On each of two opposite sides of a flying toy, an infrared lamp looks outward for hands. The part holds the lamp, narrows its beam and fits into a cradle on the frame. Distances run outward along the beam axis from the front of a fixed post, 0.9 mm wide, that stands between the lamp's legs.

- Lamp: 3 mm body, 5.2 long, with a 3.8 x 1 flange at its back; legs at 2.54 pitch.
- Cradle: a U of 2.95 mm radius about the axis, open upward, from 4.3 to 10.6.
- A slot 1.4 wide crosses both cradle walls, centred at 6.1, its floor 0.65 below the axis. From 4.3 to this slot the U widens to 6.7 above the same level.
- Two springy lips from 3.1 to 4.2 stand 5.9 apart, their undersides 0.65 above the axis.
- The toy's cage, fitted later from above, has a rib 0.7 wide that ends 2.9 above the axis, from 9.5 to 11.4.
- Nothing may pass 11.9.
- Fitted from above; must survive crashes.
- 400,000 a year.

The beam sets the length. The tube is 10.5 mm long and the lamp's tip lies 5.2 mm in, so 5.3 mm of black wall shades it. With a mouth 3.9 mm wide, direct light from the tip leaves within about 20° of the axis.

The lamp is pushed in from behind until its flange sits in a 1 mm deep recess. A 2.9 mm bore grips its 3 mm body, and the post behind keeps it from backing out.

Outside, the tube is 5.8 mm at its thickest, 0.05 mm clear of the cradle. Two lugs, 1.2 mm thick, drop into the cross slot and fix its place along the axis. Behind them two short rails, 6.6 mm across, snap under the lips with 0.35 mm of catch on each side. The lips hold only the back; the cage's rib, about 0.05 mm above the tube, keeps the outer end from tipping up.

It is moulded upright in black polypropylene. The outside tapers both ways from the foot of the lugs, where the mould parts, and two core pins meet at the lamp's seat.

CAD program (CadQuery, mm):

```python
"""Sensor tube."""

import math
import cadquery as cq

WALL = 0.8  # width of each rail, partly sunk in the tube
DRAFT, BORE_DRAFT = 1, 0.6  # degrees
TUBE_D = 5.8
TUBE_L = 10.5
LUG_AT, LUG, LUG_SPAN = 5.3, 1.2, 8
RAIL_L = 2.6
RAIL_SPAN = 6.6
LED_D = 3
LED_FLANGE_D = 3.8
LED_FLANGE = 1
LED_GRIP = 0.1


def lean(height, angle=DRAFT):
    return height * math.tan(math.radians(angle))


def make_sensor_tube():
    """The emitter goes in at z = 0 and shines along +z; the long bore narrows its beam.

    z = 0 is the tube's back, 0.2 outward of the post's front; once fitted, -x points up.
    """
    radius, grip = TUBE_D / 2, (LED_D - LED_GRIP) / 2
    tube = (
        cq.Workplane("XZ")
        .polyline([
            (LED_FLANGE_D / 2 + 0.15, 0),
            (radius - lean(LUG_AT, BORE_DRAFT), 0),
            (radius, LUG_AT),
            (radius - lean(TUBE_L - LUG_AT, BORE_DRAFT), TUBE_L),
            (grip + 0.5, TUBE_L),
            (grip, LED_FLANGE + 2.5),
            (grip, LED_FLANGE + 0.2),
            (grip + 0.2, LED_FLANGE),
            (LED_FLANGE_D / 2 + 0.1, LED_FLANGE),
        ])
        .close()
        .revolve(360, (0, 0), (0, 1))
    )
    lugs = (
        cq.Workplane("XY", origin=(0, 0, LUG_AT))
        .rarray(1, LUG_SPAN - 1.5, 1, 2)
        .rect(LUG, 1.5)
        .extrude(LUG)
    )
    rails = (
        cq.Workplane("XY", origin=(0, 0, LUG_AT))
        .rarray(1, RAIL_SPAN - WALL, 1, 2)
        .rect(LUG, WALL)
        .extrude(-RAIL_L)
    )
    return tube.union(lugs).union(rails)


result = make_sensor_tube()
```
